Each powered door of a delivery robot has a moulded outer shell, open at the back, which this part closes while holding the hinge bushes in. The datum is the hinge axis, with heights from a plane 1.5 mm below the door. The shell reaches 181.5 mm from the axis to its free edge and 8 mm the other way, and up to 279 mm; its rim lies 3.5 mm behind the axis. Hinge lugs, 8 mm square, pass at heights of 45 and 225 mm. The bushes, 7 mm across and 10 mm long, lie on the axis beside them, at heights of 49.4 to 59.4 and 210.6 to 220.6 mm. A drive link is pinned with an M4 screw 45 mm toward the free edge and 21.5 mm behind. The screw seats at 271 mm, and the link pulls at 268.5 mm with up to 135 N. A 6 mm latch bolt slides parallel to the door, 42.5 mm behind the axis at 272 mm, and its tip stops 155 mm from the axis; to free the door, it draws back 10 mm toward the axis. This hand is used twice per robot: 2,000 a year.

Besides closing the shell, the part takes the drive and latch forces, which plastic would pass on poorly. So I fold everything from one 2.28 mm aluminium sheet: light enough for a powered door, and stiff enough for its arm.

Two tabs bend back from the upper edge. The arm is 30 mm wide and has a 4.1 mm hole for the link's screw. The link's 135 N acts 3.6 mm below the arm's middle plane: 490 N mm over 25.9 x 2.28²/6 = 22.4 mm³ beside the hole, or 22 MPa. The other tab is a hook with a side notch 9 mm wide, which gives the 6 mm bolt 1.5 mm of play each way. Reliefs beside both tabs keep the bends from tearing.

Two notches let the hinge lugs swing through. Seven screws hold the panel to the shell. Six sit beside the bushes and at each side of hook and arm, where the forces enter, and one at the free lower corner. The outline stays at least 1.5 mm inside the shell's, so no metal edge shows from the front while the door is shut.

The part in CadQuery (millimetres):

```python
"""Door panel right. The hinge axis stands at x = 183, y = -226.5; the free edge lies toward -x and the back toward +y. Heights are z, as in the brief."""

import math

import cadquery as cq

CLEAR = {3: 3.4, 4: 4.5, 5: 5.5, 6: 6.6, 8: 9}  # clearance holes, ISO 273 medium
DOOR_X, DOOR_H, DOOR_R, DOOR_GAP, DOOR_FRONT = 191, 279, 35, 3, -235
DOOR_DEPTH = 12
DOOR_PANEL_T = 2.28
DOOR_BEND_R = 2.5
DOOR_BACK = DOOR_FRONT + DOOR_DEPTH
DOOR_SCREWS = [(18, 25), (165, 68), (165, 202), (9, 270), (45, 270), (118, 270), (164, 269)]  # beside the bushes, and each side of hook and arm
PIVOT = (183, -226.5)
HINGES_H = (45, 225)
LUG_W = 8
LUG_T = 7.94
ARM_AT = (138, -205)
ARM_R, ARM_W = 12, 30
ARM_H = 271
ARM_HOLE = 4.1
HOOK_X0 = 16
HOOK_X1 = 36
LATCH_AT = (44, -184)
BOLT_D = 6
BOLT_PLAY = 1.5


def level(z):
    return cq.Workplane("XY", origin=(0, 0, z))


def across(y):
    """Workplane with x and z as its axes; it faces the front."""
    return cq.Workplane("XZ", origin=(0, y, 0))


def window(plane, u0, u1, v0, v1):
    """A plate of the panel's thickness between these limits."""
    return plane.center((u0 + u1) / 2, (v0 + v1) / 2).rect(u1 - u0, v1 - v0).extrude(DOOR_PANEL_T)


def flange(x0, x1, y, z, tip, t, r):
    """A square bend and its leg, from the sheet's inner face at y and the bend's root at z to the tip."""
    c = math.sqrt(0.5)
    return (
        cq.Workplane("YZ", origin=(x0, 0, 0))
        .moveTo(y, z)
        .threePointArc((y + r - r * c, z + r * c), (y + r, z + r))
        .lineTo(tip, z + r)
        .lineTo(tip, z + r + t)
        .lineTo(y + r, z + r + t)
        .threePointArc((y + r - (r + t) * c, z + (r + t) * c), (y - t, z))
        .close()
        .extrude(x1 - x0)
    )


back, root = DOOR_BACK + DOOR_PANEL_T, ARM_H - DOOR_BEND_R
tabs = [(ARM_AT[0] - ARM_R, ARM_AT[0] - ARM_R + ARM_W, ARM_AT[1] + 8, ARM_R), (HOOK_X0, HOOK_X1, LATCH_AT[1] + 12, 4)]

inset = 1.5
low = DOOR_GAP / 2 + inset
panel = (
    window(across(back), low, DOOR_X - inset, low, DOOR_H - inset)
    .edges("|Y and <X").fillet(4 - inset)
    .edges("|Y and >X and >Z").fillet(DOOR_R - inset)
    .cut(window(across(back), DOOR_X - 4, DOOR_X + 5, 0, DOOR_H))
)
for h in HINGES_H:
    panel = panel.cut(window(across(back), PIVOT[0] - LUG_W / 2 - 0.5, DOOR_X, h - LUG_T / 2 - 1, h + LUG_T / 2 + 1))
for x0, x1, *_ in tabs:  # bend reliefs
    panel = panel.cut(window(across(back), x0 - 2.5, x1 + 2.5, root - 2.5, DOOR_H + 5).edges("|Y").fillet(1))
    panel = panel.union(window(across(back), x0, x1, root - 5, root))
panel = panel.cut(across(back).pushPoints(DOOR_SCREWS).circle(CLEAR[3] / 2).extrude(DOOR_PANEL_T))

for x0, x1, tip, corner in tabs:
    tab = flange(x0, x1, back, root, tip, DOOR_PANEL_T, DOOR_BEND_R)
    panel = panel.union(tab.edges("|Z and >Y").fillet(corner))

panel = panel.cut(level(ARM_H).center(*ARM_AT).circle(ARM_HOLE / 2).extrude(DOOR_PANEL_T))
panel = panel.cut(
    window(level(ARM_H), HOOK_X1 - 10, HOOK_X1 + 5, LATCH_AT[1] - BOLT_D / 2 - BOLT_PLAY, LATCH_AT[1] + BOLT_D / 2 + BOLT_PLAY)
    .edges("|Z").fillet(1)
)

result = panel
```
